Design the piece that holds a robot's 4 mm ABS shell to its steel base plate at the middle of the front; the same piece serves the back. Heights are from the floor, distances from the robot's centre. The plate's top is at 72 mm and its edge at 237 mm, with a 2.1 mm light strip round it. The shell's hem is at 58 mm; its outside is 247 mm out there, 251 mm at 72 and 253 mm at 100 mm height, gently curved in plan.

Two M6 screws come up through the plate, 25 mm either side of the middle and 225 mm out, in 10 mm holes that take up 2 mm of the shell's scatter each way. They enter brass inserts, 14 mm long in all, with a 9 mm knurled shank and a 16 × 2 mm flange, and are tightened to 5 N m. A caster nut on the centreline reaches 213 mm out. The shell is glued standing on its hem. 400 a year.

Glue has to hold this to ABS, so I make it of ABS as well; the same adhesive then bites both sides. At 400 a year filament printing will do, and with the flat top on the bed the insert holes open upward and need no support.

The block is 70 mm wide and 22 mm high, and follows the shell's inner face with a 0.15 mm glue line. Its inner face is 215.5 mm out: at 215 mm it would touch a corner of the caster nut when the shell sits 2 mm further in. Five newton metres on an M6 screw is about 4 kN, which would make plastic creep. So each insert's flange sits in a 2 mm recess, flush with the underside, and bears on the steel plate: the preload stays in metal. The 15.5 mm holes leave a 6.5 mm roof. When the shell is lifted only the knurl holds, and in an 8.92 mm bore it would bite just 0.04 mm a side. So the bore is 8.4 mm and the inserts are melted in, which gives the knurl 0.3 mm a side.

A 40 mm wide foot runs down between light strip and shell and ends flush with the hem, so block and shell stand on the same table while the glue sets. Its inner face is 241.1 mm out, 2 mm from the strip: at 239.6 mm it would clear it by only 0.5 mm, and a shell that sits 2 mm further in would press on the light. That leaves the foot 1.5 mm thick at the hem.

CAD program (build123d, mm):

```python
"""Hem block front."""

import functools
import math
from bisect import bisect
from build123d import *

BODY = [(58, 279, 247, 2.55), (72, 284, 251, 2.55), (100, 286, 253, 2.55), (180, 284, 253, 2.55), (270, 276, 249, 2.55), (430, 253, 229, 2.55),
        (620, 215, 191, 2.55), (740, 183, 163, 2.55), (830, 154, 135, 2.55), (880, 141, 118, 2.55), (940, 137, 105, 2.55),
        (1040, 139, 99, 2.55), (1130, 143, 94, 2.55), (1210, 147, 85, 2.55), (1255, 145, 76, 2.55), (1288, 126, 66, 2.45),
        (1306, 92, 57, 2.3), (1315, 62, 51, 2.1), (1321, 50, 48, 2), (1330, 47, 47, 2)]
HEM_Z = BODY[0][0]
BODY_WALL, BODY_DRAFT = 4, 2
BOND = 0.15
HEM_BLOCK_W, HEM_BLOCK_H, HEM_FOOT_W, HEM_SCREW_PITCH, HEM_SCREW_IN = 70, 22, 40, 50, 12
HEM_INSERT, HEM_FLANGE = (9, 14), (16, 2)  # the flange covers its hole in the base plate wherever the screw stands in it
BASE = (536, 474)
BASE_Z = 67
BASE_T = 5
DECK_Z = BASE_Z + BASE_T
CUT, KEEP = Mode.SUBTRACT, Mode.INTERSECT


def sin(angle):
    return math.sin(math.radians(angle))


def cos(angle):
    return math.cos(math.radians(angle))


def blend(rows, at):
    """The rows' values at a station, on curves that pass through them and never overshoot."""
    k = min(max(bisect([r[0] for r in rows], at) - 1, 0), len(rows) - 2)
    rate = lambda i: [(v - u) / (rows[i + 1][0] - rows[i][0]) for u, v in zip(rows[i], rows[i + 1])]
    mean = lambda a, b: [2 * p * q / (p + q) if p * q > 0 else 0 for p, q in zip(a, b)]
    start, end = mean(rate(max(k - 1, 0)), rate(k)), mean(rate(k), rate(min(k + 1, len(rows) - 2)))
    h = rows[k + 1][0] - rows[k][0]
    t = (at - rows[k][0]) / h
    if not 0 <= t <= 1:
        return [u + p * t * h for u, p in zip(rows[k], rate(k))][1:]
    return [(1 + 2 * t) * (1 - t) ** 2 * a + t * (1 - t) ** 2 * h * p + t * t * (3 - 2 * t) * b + t * t * (t - 1) * h * q
            for a, b, p, q in zip(rows[k], rows[k + 1], start, end)][1:]


def stations(rows, start, end, step):
    """Stations from start to end that lie step(station) apart, measured along the outline."""
    out = [start]
    while out[-1] < end:
        slope = max(abs(b - a) for a, b in zip(blend(rows, out[-1]), blend(rows, out[-1] + 1)))
        out.append(out[-1] + step(out[-1]) / math.hypot(1, slope))
    return [start + (s - start) * (end - start) / (out[-1] - start) for s in out]


@functools.cache
def girth(z):
    return blend(BODY, z)


def skin(z, turn):
    """A point of the body's outside; turn counts from the front toward +x. The sides lean in by the draft."""
    a, b, n = girth(z)
    r = (abs(sin(turn)) ** n + abs(cos(turn)) ** n) ** (-1 / n)
    depth = b * r * cos(turn)
    return Vector((a - abs(depth) * sin(BODY_DRAFT)) * r * sin(turn), -depth, z)


def normal(z, turn):
    return (skin(z, turn + 0.01) - skin(z, turn - 0.01)).cross(skin(z + 1, turn) - skin(z - 1, turn)).normalized()


def under(z, turn, depth):
    """The point at height z that lies so deep under the skin."""
    at = z
    for _ in range(8 if depth else 0):
        at += 0.8 * (z - (skin(at, turn) - normal(at, turn) * depth).Z)
    point = skin(at, turn) - normal(at, turn) * depth
    return Vector(point.X, point.Y, z)


def heights(z0, z1):
    """Where the body's sections lie: closest at the hem and the neck."""
    return stations(BODY, z0, z1, lambda z: min(18, (z1 - z0) / 14, 0.13 * (z - 20), 0.13 * (1345 - z)))


@functools.cache
def core(depth, z0, z1, start=-90, end=90):
    """All of the body that lies deeper than depth, between two heights and two turns."""
    spans = [(start, 90), (90, end)] if start < 90 < end else [(start, end)]  # the sides meet in a slight ridge
    count, middle = max(round((end - start) / 7.5), 12) // len(spans), (start + end) / 2
    heel = Vector(-sin(middle), cos(middle)) * 20
    wires = []
    for z in heights(z0, z1):
        arcs = [[under(z, a + (b - a) * k / count, depth) for k in range(count + 1)] for a, b in spans]
        back = Wire.make_polygon([arcs[-1][-1], (heel.X, heel.Y, z), arcs[0][0]], close=False)
        wires.append(Wire([*(Edge.make_spline(points, parameters=list(range(count + 1))) for points in arcs), *back.edges()]))
    return Solid.make_loft(wires)


def block(x0, x1, y0, y1, z0, z1):
    return Solid.make_box(x1 - x0, y1 - y0, z1 - z0, Plane((x0, y0, z0)))


def rod(d, start, way, length):
    return Solid.make_cylinder(d / 2, length, Plane(start, z_dir=way))


def hem_screws():
    """Two at the front, two at the left; the others lie opposite."""
    pair = (-HEM_SCREW_PITCH / 2, HEM_SCREW_PITCH / 2)
    return [(x, HEM_SCREW_IN - BASE[1] / 2) for x in pair], [(BASE[0] / 2 - HEM_SCREW_IN, y) for y in pair]


def hem_block(blank, foot, turn, screws):
    """Its foot ends flush with the hem, so that block and shell stand on the same bonding table."""
    seats = [(HEM_INSERT[0] - 0.6, HEM_INSERT[1] + 1.5), (HEM_FLANGE[0] + 0.4, HEM_FLANGE[1])]  # the knurl is melted 0.3 mm into its bore all round
    with BuildPart() as p:
        add([blank, foot])
        add(core(BODY_WALL + BOND, HEM_Z - 4, DECK_Z + HEM_BLOCK_H + 10, turn - 30, turn + 30), mode=KEEP)
        add([rod(d, (x, y, DECK_Z), (0, 0, 1), deep) for x, y in screws for d, deep in seats], mode=CUT)
    return p.part


HEM_FOOT_OUT = 4.1  # from the base plate's edge, past the floor light and 2 mm of the shell's scatter

screws, w, foot = hem_screws()[0], HEM_BLOCK_W / 2, HEM_FOOT_W / 2

result = hem_block(block(-w, w, -300, screws[0][1] + 9.5, DECK_Z, DECK_Z + HEM_BLOCK_H), block(-foot, foot, -300, -BASE[1] / 2 - HEM_FOOT_OUT, HEM_Z, DECK_Z), 0, screws)
```
